The forearm of a hand-guided arm is in two halves with a roll servo between them. This is the half at the elbow. Datum: the elbow axis, with the roll axis running forwards through it.

- Elbow horns: 19.2 diameter, outer faces 37.4 apart, four M3 threads each on a 14 circle.
- The elbow opens to 3 degrees past straight. When it is straight, the upper arm's end face stands 17 ahead of the elbow axis, from 15 to 37.5 above it, and reaches 27.5 to the right and 23.5 to the left.
- Roll servo: middle 58.8 ahead, 31.8 long, 24.7 wide, tail 35.1 above the roll axis and head 10.1 below. It has two holes for M2 tapping screws in its front, 29 above the axis, and two in its rear, 32.75 above; each pair is 20.5 apart.
- The other half turns 90 degrees each way on a stirrup round the servo's head: 24 wide, 21 deep from the axis, starting 34.7 ahead. It must stop soon past 90 without touching a lead.
- The stirrup's rear horn has four M3 screws on a 14 circle, driven from the elbow side.
- Loads: 20 N at 274 from the elbow; 3 N m of twist.
- A hundred a year, for dry rooms.

The stirrup has to pass under the servo's head, so the servo hangs by its tail. A cage with 5.9 mm side walls grips the top 18.5 mm of the case. Its underside lies 16.6 mm above the roll axis, which leaves 4.6 mm over the stirrup's flank when that is turned by 90 degrees.

Two pads under the cage stop the stirrup at 95 degrees. They act with a lever of about 13.85 mm about the axis, so 3 N m presses with some 217 N, away from the leads.

At the elbow a fork takes both horns, with cheeks 13.7 mm thick. An 8.8 mm cross wall joins them. Four 6.1 mm holes through it let a driver reach the rear horn's screws, so the stirrup must be fitted before the elbow is closed.

I print it lying, in PLA. The 20 × 0.274 = 5.5 N m at the elbow then bends the cheeks and the cage along the layers. At the step from the cross wall up to the hump it pulls across them: 20 × 0.25 = 5 N m on some 700 mm³ makes about 7 MPa. PLA holds 20 MPa or more between layers if it is printed solid, so the step gets no open infill. The price is support under the cage.

CAD program (FreeCAD, mm):

```python
"""Rear forearm."""

import math
import FreeCAD as App
import Part
from FreeCAD import Vector

J4_AT = (58.8, 0, 0)                  # middle of the roll servo, on the forearm
ROLL_STOP = 95
HEAD, TAIL, CASE_HALF, LEDGE = 10.1, 35.1, 12.35, 15.9
FRONT_COVER = (-34, -11.5, 7, 17)     # raised cover: from x, to x, half width, height
REAR_COVER = (-29.5, -17, 9.3, 18)
FRONT_HOLES_X = -29
REAR_HOLES_X = -32.75
HOLES_Y = 10.25
HORN_FACE = 18.7
HORN_PCD = 14
HORN_HOLE = HORN_PCD / 2 * math.sqrt(0.5)
RUNNING = 0.1
M3 = 3
M3_CLEAR = 3.2
M3_RECESS = 6.1
M3_FLOOR = 3.7
M2_CLEAR = 2.2
M2_RECESS = 4.2
M2_FLOOR = 2
M3_HEAD = (5.6, 2.4)                  # ISO 7045: diameter, height
POCKET_PLAY = 0.25
LEAD_IN = 0.5
RIB_WIDTH, FLANK_RIB_AT, LEDGE_RIB_AT, POCKET_RAMP = 1.2, 14, 10.9, 1.5      # crush ribs in the servo pockets, and their lead-in
POCKET_HALF, POCKET_LEDGE = CASE_HALF + POCKET_PLAY, LEDGE + POCKET_PLAY
POCKET_FLOOR, M2_SEAT = -TAIL - RUNNING, LEDGE + M2_FLOOR
HORN_SEAT_D, HORN_SEAT_DEPTH, FORK_RAMP = 19.5, 0.8, (1.5, 0.7)
HEAD_WAY = (M3_HEAD[0] + 0.4, M3_HEAD[1] + 0.3)      # width and depth of the way for a drive horn's centre screw
CHEEK_R, CHEEK_ROUND, FORK_OUT, FORK_IN = 12, 4, 31.6, HORN_FACE - HORN_SEAT_DEPTH
CLIP = (10, 11, 3.8)                  # cable clip: length, width, height
CLIP_WAIST, CLIP_BELL, CLIP_FLARE = (4.6, 1.2), (6.8, 2.4), 2      # a lead is pinched in the waist and leaves by a bell mouth
CLIP_MOUTH = 1                        # narrower than a wire
FAR = 70                              # reach of a cut that runs out of its piece
ARM_END_SIDES = (-27.5, 23.5)
WALL_X, DECK_Z, DECK_BLEND, HUMP_FRONT, HUMP_TOP = (20, 28.8), 16.6, 1, 49, 39.5
HUMP_SIDE = [(13.5, CHEEK_R, 2), (38.5, HUMP_TOP, 9), (HUMP_FRONT, HUMP_TOP, 4.5), (HUMP_FRONT, DECK_Z, 4.5),
             (WALL_X[1], DECK_Z, DECK_BLEND), (WALL_X[1], -CHEEK_R, 4.5)]
WALL_BLEND = 9
LOBE_SIDE, LOBE_HALF, LOBE_ROUND = [(16, 11), (20.5, 35.2, 7), (40, 35.2), (24, 17), (24, 11)], 29.6, 1.5
ELBOW_RELIEF = [(13, 12.6), (17.7, 13.4), (21.5, 34), (13, 34)]      # takes the upper arm's end when the elbow is straight
CAGE_FRONT, CAGE_HALF, CAGE_TOP, CAGE_BLEND, CAGE_ROUND = 82.8, 18.5, 37.8, 8.5, 1.2
LEAD_WINDOW = (10.5, 11)              # half width, sill
HATCH = ((32.5, 6.5), (12, 19), 2)    # middle, size, corner: a finger reaches the roll servo's plugs from above
LEAD_GROOVE = (33, 41, 3)             # from, to, depth: the lead from the roll servo to the wrist lies above the deck's face
CAGE_CHAMFER, ROLL_PAD = 2, (77.5, 9, 16.5)      # the stirrup's two stop pads: back, inner edge, outer edge
DRIVER_GROOVE = (4, 36.5)             # width and end: the ways to the roll servo's rear screws lie open upward
CAGE_CLIP = (68, 26)


def frame(at, x, z):
    return App.Placement(Vector(*at), App.Rotation(x, z.cross(x), z, "ZXY"))


def placed(shape, placement):
    return shape.transformed(placement.toMatrix())


X, Y, Z = Vector(1, 0, 0), Vector(0, 1, 0), Vector(0, 0, 1)
ORIGIN = (0, 0, 0)
SERVO = frame(J4_AT, -Z, X)
HORNS = frame(ORIGIN, X, -Y)
FRONT, REAR = 1, -1
CLIPS = frame((CAGE_CLIP[0], CAGE_HALF, CAGE_CLIP[1]), X, Y)


def outline(corners, bulge=None):
    """A closed outline. A corner is (u, v), or (u, v, radius) if it is rounded.
    It closes with a straight line, or with an arc through bulge."""
    points = [Vector(c[0], c[1], 0) for c in corners]
    count = len(points)
    edges, ends = [], []
    for i, corner in enumerate(corners):
        p = points[i]
        if len(corner) < 3:
            ends.append((p, p))
            continue
        radius = corner[2]
        back = (points[i - 1] - p).normalize()
        ahead = (points[(i + 1) % count] - p).normalize()
        half = back.getAngle(ahead) / 2
        reach = radius / math.tan(half)
        start, end = p + back * reach, p + ahead * reach
        middle = p + (back + ahead).normalize() * (radius / math.sin(half) - radius)
        edges.append((i, Part.Arc(start, middle, end).toShape()))
        ends.append((start, end))
    arcs = dict(edges)
    path = []
    for i in range(count):
        if i in arcs:
            path.append(arcs[i])
        start, end = ends[i][1], ends[(i + 1) % count][0]
        if bulge is not None and i == count - 1:
            path.append(Part.Arc(start, Vector(bulge[0], bulge[1], 0), end).toShape())
        else:
            path.append(Part.LineSegment(start, end).toShape())
    return Part.Face(Part.Wire(path))


def rectangle(u0, u1, v0, v1):
    return outline([(u0, v0), (u1, v0), (u1, v1), (u0, v1)])


def both_v(half):
    """Half an outline and its mirror image about v = 0."""
    return [*half, *[(c[0], -c[1], *c[2:]) for c in reversed(half) if c[1]]]


def both_u(half):
    return [*half, *[(-c[0], *c[1:]) for c in reversed(half) if c[0]]]


def circles(diameter, places=((0, 0),)):
    return Part.makeCompound([Part.Face(Part.Wire(Part.Circle(Vector(u, v, 0), Z, diameter / 2).toShape()))
                              for u, v in places])


def teardrops(diameter, places, point=None):
    """Holes with a roof that prints without support; point is its direction in degrees (None leaves them round)."""
    if point is None:
        return circles(diameter, places)
    r = diameter / 2

    def polar(u, v, reach, angle):
        return u + reach * math.cos(math.radians(angle)), v + reach * math.sin(math.radians(angle))

    return Part.makeCompound([outline([polar(u, v, r, point - 45), polar(u, v, r * math.sqrt(2), point), polar(u, v, r, point + 45)],
                                      polar(u, v, r, point + 180)) for u, v in places])


def round_ended(corners, radius=CHEEK_R):
    """An outline that starts at (0, radius), ends at (0, -radius) and closes round the joint's axis."""
    return outline([(0, radius), *corners, (0, -radius)], (-radius, 0))


def across_x(face, x):
    """Puts a face drawn in (y, z) at x."""
    return placed(face, frame((x, 0, 0), Y, X))


def across_y(face, y):
    """Puts a face drawn in (x, z) at y."""
    return placed(face, frame((0, y, 0), X, -Y))


def along_x(face, x0, x1):
    """Extrudes a face drawn in (y, z)."""
    return across_x(face, x0).extrude(X * (x1 - x0))


def along_y(face, y0, y1):
    """Extrudes a face drawn in (x, z)."""
    return across_y(face, y0).extrude(Y * (y1 - y0))


def along_z(face, z0, z1):
    """Extrudes a face drawn in (x, y)."""
    return face.translated(Z * z0).extrude(Z * (z1 - z0))


def rims(part, level):
    """The edges that lie in the planes y = level and y = -level."""
    return [e for e in part.Edges if e.BoundBox.YLength < 1e-3 and abs(abs(e.CenterOfMass.y) - level) < 1e-3]


HORN_HOLES = [(i * HORN_HOLE, j * HORN_HOLE) for i in (1, -1) for j in (1, -1)]


def case_holes(side):
    return [(FRONT_HOLES_X if side == FRONT else REAR_HOLES_X, y) for y in (HOLES_Y, -HOLES_Y)]


def rib(at, wall, tip):
    """The corners (along, across) of a crush rib that stands on a wall."""
    return [(at - RIB_WIDTH, wall), (at - RIB_WIDTH / 2, tip), (at + RIB_WIDTH / 2, tip), (at + RIB_WIDTH, wall)]


def pocket_section():
    """Across a servo in (y, z): the walls stand clear, and two crush ribs in each of the four touch the case."""
    quarter = [*rib(LEDGE_RIB_AT, POCKET_LEDGE, LEDGE), (POCKET_HALF, POCKET_LEDGE),
               *[(y, z) for z, y in reversed(rib(FLANK_RIB_AT, POCKET_HALF, CASE_HALF))]]
    return outline(both_u(both_v(quarter)))


def pocket_mouth(x):
    """The lead-in on all four sides of a pocket that opens at x."""
    sections = []
    for level, play in ((x - POCKET_RAMP, 0), (x, POCKET_PLAY + LEAD_IN)):
        half, ledge = CASE_HALF + play, LEDGE + play
        sections.append(across_x(rectangle(-half, half, -ledge, ledge), level).OuterWire)
    return Part.makeLoft(sections, True, True)


def servo_pocket(mouth):
    """The room for a servo, which slides in tail first past a lead-in at x = mouth."""
    room = along_x(pocket_section(), POCKET_FLOOR, HEAD)
    for side, (start, _, half, height) in ((FRONT, FRONT_COVER), (REAR, REAR_COVER)):
        half += POCKET_PLAY
        room = room.fuse(along_z(rectangle(start - POCKET_PLAY, HEAD, -half, half), 0, side * (height + POCKET_PLAY)))
    return room.fuse(pocket_mouth(mouth))


def case_fixing(side, out, point=0):
    """Holes and recesses for the two M2 screws on one side of a servo."""
    holes = along_z(circles(M2_CLEAR, case_holes(side)), side * LEDGE, side * M2_SEAT)
    return holes.fuse(along_z(teardrops(M2_RECESS, case_holes(side), point), side * M2_SEAT, side * out))


def horn_fixing(side, out, point=None, centre=True):
    """A horn's seat, open toward -x, with four recessed M3 holes and room for a drive horn's centre screw."""
    seat, r, face = HORN_FACE + M3_FLOOR, HORN_SEAT_D / 2, side * HORN_FACE
    head_r, head_top = HEAD_WAY[0] / 2, HORN_FACE + HEAD_WAY[1]
    ramp = across_y(outline([(CHEEK_R - FORK_RAMP[0], face), (CHEEK_R + FORK_RAMP[0], face),
                             (CHEEK_R + FORK_RAMP[0], face + side * 2 * FORK_RAMP[1])]), 0)
    ramp = ramp.revolve(Vector(0, 0, 0), Z, 360)
    ramp = ramp.common(along_z(rectangle(-FAR, 0, -r, r), -FAR, FAR))

    holes = across_y(outline([(0, face), (-r, face), (-r, side * (FORK_IN + LEAD_IN)),
                              (-r - LEAD_IN, side * FORK_IN), (0, side * FORK_IN)]), 0)
    holes = holes.revolve(Vector(0, 0, 0), Z, 360)
    slide = outline(both_u([(r, face), (r, side * (FORK_IN + LEAD_IN)), (r + LEAD_IN, side * FORK_IN)]))
    holes = holes.fuse(along_x(slide, 0, -CHEEK_R - 1))
    holes = holes.fuse(ramp)
    if side == FRONT:
        holes = holes.fuse(along_z(circles(2 * head_r), HORN_FACE, head_top))
        # the groove opens into the two holes beside it, so that no skin stays between them
        holes = holes.fuse(along_z(rectangle(-CHEEK_R - 1, 0, -head_r, head_r), HORN_FACE, head_top))
        holes = holes.fuse(along_z(rectangle(-HORN_HOLE - M3 / 2, M3 / 2 - HORN_HOLE, -HORN_HOLE, HORN_HOLE), HORN_FACE, head_top))
    holes = holes.fuse(along_z(circles(M3_CLEAR, HORN_HOLES), face, side * seat))
    holes = holes.fuse(along_z(teardrops(M3_RECESS, HORN_HOLES, point), side * seat, side * out))
    if centre:
        holes = holes.fuse(along_z(teardrops(M3_CLEAR, [(0, 0)], point), face, side * out))
    return holes


def lead_way(length):
    """The way of a flat lead along x: a waist that pinches it, between two bell mouths."""
    end = length / 2
    sections = []
    for x, (width, height) in ((-end, CLIP_BELL), (CLIP_FLARE - end, CLIP_WAIST), (end - CLIP_FLARE, CLIP_WAIST), (end, CLIP_BELL)):
        sections.append(across_x(rectangle(-width / 2, width / 2, -height / 2, height / 2), x).OuterWire)
    return Part.makeLoft(sections, True, True)


def cable_clip():
    """Two hooks on z = 0 that grip a lead running along x; it snaps in edgewise between them."""
    length, width, height = CLIP
    middle, mouth = CLIP_BELL[1] / 2, CLIP_MOUTH / 2
    clip = along_x(outline(both_u([(width / 2, -1), (width / 2, height, 1)])), -length / 2, length / 2)
    clip = clip.cut(lead_way(length).translated(Z * middle))
    return clip.cut(along_x(outline(both_u([(mouth, middle), (mouth, height - LEAD_IN), (mouth + LEAD_IN, height)])),
                            -length / 2, length / 2))


blend_x, blend_y = HUMP_FRONT - 2.5, -CAGE_HALF - CAGE_BLEND - 0.5
cage_plan = [(CAGE_FRONT, -CAGE_HALF, CAGE_ROUND), (blend_x, -CAGE_HALF, CAGE_BLEND), (blend_x, blend_y), (blend_x - 6, blend_y)]

lobe = along_y(outline(LOBE_SIDE), -LOBE_HALF, LOBE_HALF)
lobe = lobe.makeFillet(LOBE_ROUND, rims(lobe, LOBE_HALF))

cage = along_z(outline(both_v(cage_plan)), DECK_Z, CAGE_TOP)
cage = cage.cut(along_y(outline([(CAGE_FRONT - CAGE_CHAMFER, DECK_Z), (CAGE_FRONT, DECK_Z), (CAGE_FRONT, DECK_Z + CAGE_CHAMFER)]), -FAR, FAR))
# the stirrup's flanks land flat on two pads, well short of the deck and the leads under it
pad_back, *pad_edges = ROLL_PAD
over = math.radians(ROLL_STOP - 90)
face = [(y, CHEEK_R / math.cos(over) + y * math.tan(over)) for y in pad_edges]
pad = [*face, *[(y, DECK_Z + CAGE_CHAMFER) for y in reversed(pad_edges)]]
for side in (1, -1):
    cage = cage.fuse(along_x(outline([(side * y, z) for y, z in pad]), pad_back, CAGE_FRONT))

# elbow fork, cross wall and the hump that carries the cage
arm = along_y(round_ended(HUMP_SIDE), -FORK_OUT, FORK_OUT)
arm = arm.makeFillet(CHEEK_ROUND, rims(arm, FORK_OUT))
arm = arm.fuse(lobe).fuse(cage).removeSplitter()
arm = arm.cut(along_z(outline(both_v([(WALL_X[0], -FORK_IN, WALL_BLEND), (-FAR, -FORK_IN)])), -CHEEK_R, DECK_Z))
arm = arm.cut(along_y(outline(ELBOW_RELIEF), ARM_END_SIDES[0] - LEAD_IN, ARM_END_SIDES[1] + LEAD_IN))
arm = arm.cut(placed(horn_fixing(FRONT, FAR, 90), HORNS))
arm = arm.cut(placed(horn_fixing(REAR, FAR, 90, centre=False), HORNS))
# the roll servo hangs by its tail
arm = arm.cut(placed(servo_pocket(-DECK_Z), SERVO))
arm = arm.cut(placed(case_fixing(FRONT, FAR), SERVO))
arm = arm.cut(placed(case_fixing(REAR, FAR, None), SERVO))
# driver holes to the idler horn's screws; window, hatch and groove for the leads
arm = arm.cut(along_x(teardrops(M3_RECESS, HORN_HOLES, 90), *WALL_X))
arm = arm.cut(along_x(rectangle(-LEAD_WINDOW[0], LEAD_WINDOW[0], LEAD_WINDOW[1], DECK_Z), 0, WALL_X[1] + DECK_BLEND))
for y in (HOLES_Y, -HOLES_Y):
    arm = arm.cut(along_x(rectangle(y - DRIVER_GROOVE[0] / 2, y + DRIVER_GROOVE[0] / 2, -REAR_HOLES_X, FAR), 0, DRIVER_GROOVE[1]))
(hatch_x, hatch_y), (hatch_length, hatch_width), hatch_round = HATCH
hatch = outline([(hatch_x + i * hatch_length / 2, hatch_y + j * hatch_width / 2, hatch_round)
                 for i, j in ((-1, -1), (1, -1), (1, 1), (-1, 1))])
arm = arm.cut(along_z(hatch, DECK_Z, DECK_Z + HUMP_TOP))
arm = arm.cut(along_y(rectangle(*LEAD_GROOVE[:2], DECK_Z, DECK_Z + LEAD_GROOVE[2]), 0, FAR))
arm = arm.fuse(placed(cable_clip(), CLIPS))

result = arm.removeSplitter()
Part.show(result)
```
